A small air cylinder swings on this pin, which joins its fork to a machine's bracket and carries the whole thrust. Distances are from the fork's middle plane.

- Fork: two ears, each from 5.15 to 10 mm out, with reamed holes of 10 mm.
- Bracket eye between them: 10 mm wide, with a hole of 10 mm.
- Load: 491 N across the pin, reversing to 378 N, while the joint swings slowly.
- The pin must slide in by hand, stay in whatever the position, and come out with hand tools.
- Greased once, indoors, -10 to 60 °C, no rust.
- Annual quantity: 5,000.

Strength isn't the difficulty. With the ears' middles 15.15 mm apart, a central load of 491 N bends the pin to about 19 MPa. Plain C45 steel is enough, turned from bar, ground centreless for the swinging fit and nickel plated.

The diameter is 9.94 mm, a d9 fit that goes in by hand and leaves room for grease. A wire snap ring outside each ear keeps the pin in and can be prised off.

The ring grooves are round, 9.2 mm across at the bottom and centred 10.5 mm from the middle. With 0.8 mm wire that leaves 20.2 mm between the rings, 0.2 mm more than the ears need. The grooves lie outside the loaded length. At 25.6 mm long, the pin keeps a short land beyond each groove, and 1 mm chamfers lead it into the holes.

The part in CadQuery (millimetres):

```python
"""Clevis pin."""

import cadquery as cq

EARS_W = 20
PIN_D = 10
PIN_FIT_D, PIN_L, PIN_CHAMFER = PIN_D - 0.06, 25.6, 1  # 10 d9
PIN_WIRE_D = 0.8
PIN_GROOVE_D = 9.2
PIN_GROOVE_R = 0.5
PIN_END_PLAY = 0.2
PIN_GROOVES = [side * (EARS_W + PIN_END_PLAY + PIN_WIRE_D) / 2 for side in (-1, 1)]

pin = (
    cq.Workplane("YZ")
    .cylinder(PIN_L, PIN_FIT_D / 2)
    .edges("%CIRCLE")
    .chamfer(PIN_CHAMFER)
)
grooves = (
    cq.Workplane("XY")
    .pushPoints([(x, PIN_GROOVE_D / 2 + PIN_GROOVE_R) for x in PIN_GROOVES])
    .circle(PIN_GROOVE_R)
    .revolve(360, (0, 0, 0), (1, 0, 0))
)

result = pin.cut(grooves)
```
